- Upper half of a beam that carries a toy car's two front wheels and is spun by a shaft at its middle.
- Datum: where the wheels' axis (x) crosses the spin axis (y, rearward). The halves meet on the plane through both.
- Spin shaft: 10 mm, entering from behind to y -5.2, with two upright flats 7.6 apart from y 2.4 to 5.6. The drive's fixed neck starts at y 9.2.
- Wheel pins: 3 mm, turning, with 4.6 mm heads at x 24.9 to 26 on both sides. A wheel's hub starts at x 40.4.
- A tying cap, 6.1 mm in bore, goes over each end from x 36.7 to 39.6.
- A 5 mm LED shines into each wheel from x 35, 7.6 above the axis. Its wires come from the hollow shaft.
- The lower half has two upright 1.8 mm pegs, 2.5 high, at x 8.2 and -8.2, y -4.6.
- Load: 33 N at x 50, rearward or upward.
- 200,000 a year.

A shaft with flats and two headed pins can't be pushed into a closed beam, so it is split and closed round them. PA6 stands the blows and lets the greased pins turn in it.

The middle is half a ball of 13 mm radius. Its back wall and a bulkhead hold the shaft at two places, and a rib between them fits its flats. The ball's back is slightly domed and faces the neck at y 8.93, so a frontal knock closes a 0.27 mm gap and lands on the neck.

The arms are half tubes of 10.8 mm. The wall is 2.4 mm near the ball and 1.4 beyond x 22. There a rearward knock gives 33 x 28 / 86 mm³ = 11 MPa in the closed beam. Two ribs trap each pin's head, and the hollow arm takes the wires.

Round holders on the ends seat the LEDs. A 6.2 mm spigot takes each cap. Three screws pass down through this half; two more come up into it beside the shaft.

CAD program (CadQuery, mm):

```python
"""Upper beam."""

from math import radians, tan
import cadquery as cq

WALL, DRAFT, PLAY = 1.4, 0.6, 0.2  # PLAY: across a moulded running fit, which is greased
SCREW_PILOT, SCREW_CLEAR, SCREW_HEAD, BOSS_D = 1.85, 2.5, 4.7, 5  # for 2.3 thread-forming screws
GATE_STUB = 0.5  # room for what a gate leaves standing
LED_SEAT, LED_LEADS = 5.85, 3.8  # bores for the flange and the leads of a 5 mm LED
PEG_D = 1.8
BALL_R, BALL_Y, BALL_BACK = 13, -1.2, 9
ARM_R, COLLAR_R, COLLAR_FROM, BEAM_END = 5.4, 7, 31.5, 36.6
LAMP_OFFSET, LAMP_HOLDER_R, LAMP_HOLDER_FROM, BEAM_LAMP_X = 7.6, 4.2, 29.5, 35
BEAM_SCREWS, BEAM_SEAT, BEAM_PILOT = [(0, -8.8), (22.5, -7.2), (-22.5, -7.2)], 1.3, 5.3
BALL_SCREWS, BEAM_DOWELS = [(8.4, 3.4), (-8.4, 3.4)], [(8.2, -4.6), (-8.2, -4.6)]  # two more screws, from below, beside the spindle
BULKHEAD = (-6.6, -3.2)  # it seats the spindle's tip
STUB_D = 3
STUB_HEAD_H = 1.1
STUB_FROM = 26
SPIGOT_D, SPIGOT_END = 6.2, 39.2  # the cap ties both halves of the beam together here
ARM_ROOT, ARM_ROOT_WALL = 19, 2.4  # the arms' walls are thicker up to here
BEAM_RIB, BEAM_BEARING, BEAM_WIRE_WAY = (26.15, 28), 33.6, 3.4
THRUST_RIB = (22.3, STUB_FROM - STUB_HEAD_H - 0.1)  # it backs the stub pin's head while the wheel is pressed on
SPIN_OUTPUT = (7.35, 11.35)
SPIN_FACE = 24
SPINDLE_D = 10
SPINDLE_FROM = -5.2
SPINDLE_FLATS = 7.6
KEY_FROM = 2.4
KEY_TO = 5.6


def slope(angle=DRAFT):
    return tan(radians(angle))


def peg(d, start, end, draft=DRAFT):
    """A round boss, pin or hole: d across at its start, narrowing toward its end."""
    start, way = cq.Vector(*start), cq.Vector(*end) - cq.Vector(*start)
    if draft:
        solid = cq.Solid.makeCone(d / 2, d / 2 - way.Length * slope(draft), way.Length, start, way)
    else:
        solid = cq.Solid.makeCylinder(d / 2, way.Length, start, way)
    return cq.Workplane(obj=solid)


def pilot(start, end):
    """The pilot hole for a thread-forming screw."""
    return peg(SCREW_PILOT + 0.05, start, end)


def block(xs, ys, zs):
    """A rib, pad or pocket: it has the given size at the first z, and narrows toward the second."""
    (x0, x1), (y0, y1), (z0, z1) = xs, ys, zs
    return (
        cq.Workplane("XY", origin=((x0 + x1) / 2, (y0 + y1) / 2, z0))
        .rect(x1 - x0, y1 - y0)
        .extrude(z1 - z0, taper=DRAFT)
    )


def both_sides(shape):
    """The shape and its mirror image across the middle of the car."""
    return shape.mirror("YZ", union=True)


SPINDLE_GEAR_FRONT = SPIN_FACE - SPIN_OUTPUT[1]


def spindle_d(z):
    """Ahead of its gear the spindle has draft."""
    return SPINDLE_D - 2 * (SPINDLE_GEAR_FRONT - z) * slope()


def ball(r):
    return cq.Workplane("XZ", origin=(0, BALL_Y, 0)).sphere(r)


def ball_back(y):
    """What is cut off the back of the ball, behind a face that is slightly domed."""
    return (
        cq.Workplane("XY")
        .polyline([(0, y), (12, y - 0.15), (12, y + 6), (0, y + 6)])
        .close()
        .revolve(360, (0, 0, 0), (0, 1, 0))
    )


def beam_room():
    side = [(BEAM_BEARING, 0), (BEAM_BEARING - 0.1, ARM_R - WALL), (ARM_ROOT + 3, ARM_R - WALL), (ARM_ROOT, ARM_R - ARM_ROOT_WALL)]
    arms = (
        cq.Workplane("XY")
        .polyline(side + [(-x, y) for x, y in side[::-1]])
        .close()
        .revolve(360, (0, 0, 0), (1, 0, 0))
    )
    room = (
        ball(BALL_R - WALL)
        .cut(ball_back(BALL_BACK - WALL))
        .union(arms)
        .cut(block((-BALL_R, BALL_R), (KEY_FROM - 0.05, KEY_TO + 0.05), (BALL_R, 0)))  # the key rib
        .cut(block((-BALL_R, BALL_R), BULKHEAD, (BALL_R, 0)))
    )
    for rib in (THRUST_RIB, BEAM_RIB):  # either side of each pin's head
        room = room.cut(both_sides(block(rib, (-ARM_R, ARM_R), (ARM_R, 0))))
    for p in BEAM_DOWELS:
        room = room.cut(peg(4.2, (*p, BALL_R), (*p, 0)))
    return room


def beam_bores():
    """For the spindle and both stub pins; each half of the beam has half of them."""
    tip, floor = spindle_d(BULKHEAD[1]) / 2 + 0.02, SPINDLE_FROM - GATE_STUB
    socket = (
        cq.Workplane("XY")
        .polyline([(0, floor - 0.06), (tip, floor), (tip, BULKHEAD[1] + 0.2), (0, BULKHEAD[1] + 0.2)])
        .close()
        .revolve(360, (0, 0, 0), (0, 1, 0))
    )
    return [
        socket,
        peg(spindle_d(BALL_BACK) + 0.04, (0, BALL_BACK - WALL - 0.5, 0), (0, BALL_R, 0), 0),
        both_sides(peg(STUB_D + PLAY, (STUB_FROM, 0, 0), (SPIGOT_END + 1, 0, 0), 0)),
    ]


def lamp_holder():
    """A round barrel on the left collar."""
    barrel = peg(2 * LAMP_HOLDER_R, (LAMP_HOLDER_FROM, 0, LAMP_OFFSET), (BEAM_END, 0, LAMP_OFFSET), 0)
    return barrel.intersect(block((LAMP_HOLDER_FROM, BEAM_END - 0.05), (-9, 9), (0, BALL_R)))


def beam_half():
    """The upper half of the ball and arms, hollowed and bored."""
    side = [(COLLAR_FROM, ARM_R), (COLLAR_FROM + 0.1, COLLAR_R - 0.3), (COLLAR_FROM + 0.4, COLLAR_R), (BEAM_END - 0.4, COLLAR_R), (BEAM_END - 0.1, COLLAR_R - 0.3)]
    side += [(BEAM_END, SPIGOT_D / 2), (SPIGOT_END - 0.4, SPIGOT_D / 2), (SPIGOT_END - 0.05, SPIGOT_D / 2 - 0.25), (SPIGOT_END, 0)]
    arms = (
        cq.Workplane("XY")
        .polyline(side[::-1] + [(-x, y) for x, y in side])
        .close()
        .revolve(360, (0, 0, 0), (1, 0, 0))
    )
    half = (
        ball(BALL_R)
        .cut(ball_back(BALL_BACK))
        .union(arms)
        .intersect(cq.Workplane("XY").box(100, 60, 30, centered=(True, True, False)))
        .union(both_sides(lamp_holder()))
        .cut(beam_room())
    )
    for bore in beam_bores():
        half = half.cut(bore)
    half = half.cut(block((-SPINDLE_FLATS / 2 - 0.05, SPINDLE_FLATS / 2 + 0.05), (KEY_FROM - 1, KEY_TO + 0.5), (0, SPINDLE_D / 2 + 0.2)))
    for y in (-BEAM_WIRE_WAY, BEAM_WIRE_WAY):
        half = half.cut(both_sides(peg(1.3, (THRUST_RIB[0] - 0.2, y, 0), (BEAM_RIB[1] + 0.2, y, 0), 0)))
    return half


def lamp_seat(x, z):
    """The bores for an LED whose flange stands at x and which shines toward +x."""
    return [peg(LED_SEAT, (x, 0, z), (x + 3, 0, z), 0), peg(LED_LEADS, (x + 0.5, 0, z), (x - 3.2, 0, z), 0)]


def lamp_pocket():
    """The room in the beam's left lamp holder, where the LED's leads are soldered."""
    return block((LAMP_HOLDER_FROM + 1.2, BEAM_BEARING), (-2.1, 2.1), (0, LAMP_OFFSET + 2.1))


def ball_boss(d, place):
    """A screw's boss, from the ball's wall to the joint face."""
    return peg(d, (*place, BALL_R), (*place, 0)).intersect(ball(BALL_R - 0.5))


def screw_seats(places):
    """The counterbores and holes of the screws that enter from above."""
    return [hole for p in places for hole in (peg(SCREW_HEAD + 0.2, (*p, BALL_R), (*p, BEAM_SEAT)), peg(SCREW_CLEAR, (*p, 0), (*p, BEAM_SEAT), 0))]


front, *arms = BEAM_SCREWS
beam = beam_half().union(ball_boss(SCREW_HEAD + 2.1, front))
for p in BALL_SCREWS:
    beam = beam.union(ball_boss(BOSS_D + 0.2, p))
for p in arms:
    beam = beam.union(peg(SCREW_HEAD + 1.9, (*p, 0), (*p, BEAM_SEAT + 1.9)))
for hole in screw_seats(BEAM_SCREWS):
    beam = beam.cut(hole)
for p in BALL_SCREWS:
    beam = beam.cut(pilot((*p, 0), (*p, BEAM_PILOT)))
for p in BEAM_DOWELS:
    beam = beam.cut(peg(PEG_D + PLAY, (*p, 0), (*p, 3), 0))
for room in (lamp_pocket(), *lamp_seat(BEAM_LAMP_X, LAMP_OFFSET)):
    beam = beam.cut(both_sides(room))

result = beam
```
